Two 10 mm shafts in the machine each run in a 10 × 22 × 6 bearing that lies flush with its housing. A 3 mm retaining plate with an 18 mm hole covers each bearing's outer ring.

Something has to carry the clamping force from outside the plate to the bearing's inner ring. On one shaft a 16 mm lock nut presses on it, on the other the 42 mm flange of a toothed pulley. Neither nut nor pulley may touch the plate. The inner ring's face is 13.8 mm in outside diameter, and the outer ring begins at 14.4 mm.

The larger load is on the lifting screw: up to 600 N along the shaft, besides the nut's own clamping. The piece turns with the shaft, in a covered, dry space. Use one design for both places; 600 a year.

A plain ring is enough, and its three sizes follow from what it must miss.

- **Length 3.5 mm.** The plate is 3 mm thick, so nut and pulley turn 0.5 mm clear of it.
- **Outside 13.5 mm.** The ring bears on nearly the whole face of the inner ring but cannot touch the outer one, which would brake the bearing. In the plate's 18 mm hole it has 2.25 mm of air all round.
- **Bore 10.1 mm.** It slides on by hand over the 10 mm shaft and still sits centrally.

The face has 63 mm², so 600 N presses with 9.5 MPa. Aluminium 6061-T6 carries that easily, with plenty left for the nut's clamping. The ring is turned from bar. Its faces should be cut square, because a tilted face would bend the shaft as the nut is tightened.

CAD program (build123d, mm):

```python
"""Bearing spacer."""

import math
from build123d import *

SPACER_L = 3.5


def outline(*corners):
    """A face through corners (x, y), or (x, y, radius) where one is rounded."""
    points, runs = [Vector(c[0], c[1]) for c in corners], []
    for k, here in enumerate(points):
        radius = corners[k][2] if len(corners[k]) > 2 else 0
        back, on = (points[k - 1] - here).normalized(), (points[(k + 1) % len(points)] - here).normalized()
        half = math.radians(back.get_angle(on)) / 2
        reach = radius / math.tan(half) if radius else 0
        runs.append((here + back * reach, here + (back + on).normalized() * (radius / math.sin(half) - radius) if radius else None, here + on * reach))
    edges = []
    for (start, middle, end), after in zip(runs, runs[1:] + runs[:1]):
        if middle is not None:
            edges.append(Edge.make_three_point_arc(start, middle, end))
        if (after[0] - end).length > 1e-6:
            edges.append(Edge.make_line(end, after[0]))
    face = Face(Wire(edges))
    return face if face.normal_at().Z > 0 else -face


def spun(*profile):
    """A solid of revolution about z through corners (radius, z)."""
    return Solid.revolve(Plane.XZ * outline(*profile), 360, Axis.Z)


def rod(d, z0, z1, bore=0):
    return spun((bore / 2, z0), (d / 2, z0), (d / 2, z1), (bore / 2, z1))


with BuildPart() as spacer:
    add(rod(13.5, 0, SPACER_L, bore=10.1))

result = spacer.part
```
